A spring-applied brake holds the motor shaft of a robot joint, and magnetic angle sensors sit right behind it. Needed between them is one piece that the brake's friction disc presses against and that keeps stray field from the sensors.

Measured from the disc's rear face, rearward:
- friction disc 18.4 mm across, pressed on by springs; holding torque 0.06 N m
- three spacer sleeves, 2.8 mm across, end at 0 on a 22 mm circle at 90, 210 and 330 degrees; M1.6 countersunk screws come through them from behind
- a 13.2 mm neck turns in the centre at 4,545 rpm
- a 24 mm disc turns at 1.8 mm, and nothing may touch it
- board posts limit the diameter to 27 mm

Indoor air, no oil. The face must not rust to the lining during long stops. 1,500 a year.

Carrying stray field calls for soft steel, and a friction face calls for a flat one. Free-cutting 11SMnPb30 does both and turns quickly. The friction face is turned first, and 5 µm of nickel keeps it from rusting and wearing.

The ring is 26 mm across, so all three sleeves stand fully on it. The 15 mm bore clears the turning neck by 0.9 mm and still leaves a friction band out to the disc's 18.4 mm edge. The screw holes begin 10.1 mm from the centre, outside the disc's 9.2 mm radius, so the lining never runs over them.

Thickness is 1.5 mm: as much steel as fits while keeping 0.3 mm from the disc turning behind. Screw heads must not use up that gap, so the holes are countersunk to 3.6 mm and the heads lie just below the surface. The countersinks leave 0.2 mm to the rim, which is thin but carries nothing.

CAD program (FreeCAD, mm):

```python
"""Magnetic shield. The brake's counter face; it also keeps the fields of motor and brake from the encoders."""

import math

import FreeCAD as App
import Part
from FreeCAD import Vector

EDGE = 0.15  # broken edge
M16_CLEAR = 1.8
SINK_D = 3.6
BRAKE_D = 26
BRAKE_PCD = 22
BRAKE_ANGLES = (90, 210, 330)
SHIELD_T, SHIELD_BORE = 1.5, 15


def land(d, z0, z1, front=0, rear=0):
    """One diameter of a turned profile from z0 to z1, with the chamfers of its two ends, as corners (diameter, z, chamfer)."""
    return [(d, z0, front), (d, z1, rear)]


SHIELD_OUTSIDE = land(BRAKE_D, 0, SHIELD_T, front=EDGE)
SHIELD_INSIDE = land(SHIELD_BORE, 0, SHIELD_T, front=EDGE)


def chamfered(corners):
    """A closed run of corners (diameter, z, chamfer) as points (radius, z)."""
    points = []
    for k, (d, z, size) in enumerate(corners):
        if not size:
            points.append((d / 2, z))
            continue
        for d1, z1, _ in (corners[k - 1], corners[(k + 1) % len(corners)]):
            share = size / math.hypot((d1 - d) / 2, z1 - z)
            points.append(((d + (d1 - d) * share) / 2, z + (z1 - z) * share))
    return points


def turned(points):
    """The solid of a closed run of points (radius, z), revolved about Z."""
    corners = [Vector(r, 0, z) for r, z in points]
    section = Part.Face(Part.makePolygon(corners + corners[:1]))
    return section.revolve(Vector(0, 0, 0), Vector(0, 0, 1), 360)


def polar(radius, angle):
    return radius * math.cos(math.radians(angle)), radius * math.sin(math.radians(angle))


def bolt_circle(pcd, angles, z):
    """Places on a face that looks to the rear."""
    return [Vector(*polar(pcd / 2, angle), z) for angle in angles]


def countersunk_hole(d, sink_d, depth):
    """A hole down from the origin, with a 90 degree countersink."""
    return turned([
        (0, 0),
        (sink_d / 2, 0),
        (d / 2, -(sink_d - d) / 2),
        (d / 2, -depth),
        (0, -depth),
    ])


shield = turned(chamfered(SHIELD_OUTSIDE + SHIELD_INSIDE[::-1]))
hole = countersunk_hole(M16_CLEAR, SINK_D, SHIELD_T + 1)
for place in bolt_circle(BRAKE_PCD, BRAKE_ANGLES, SHIELD_T):
    shield = shield.cut(hole.translated(place))

result = shield
Part.show(result)
```
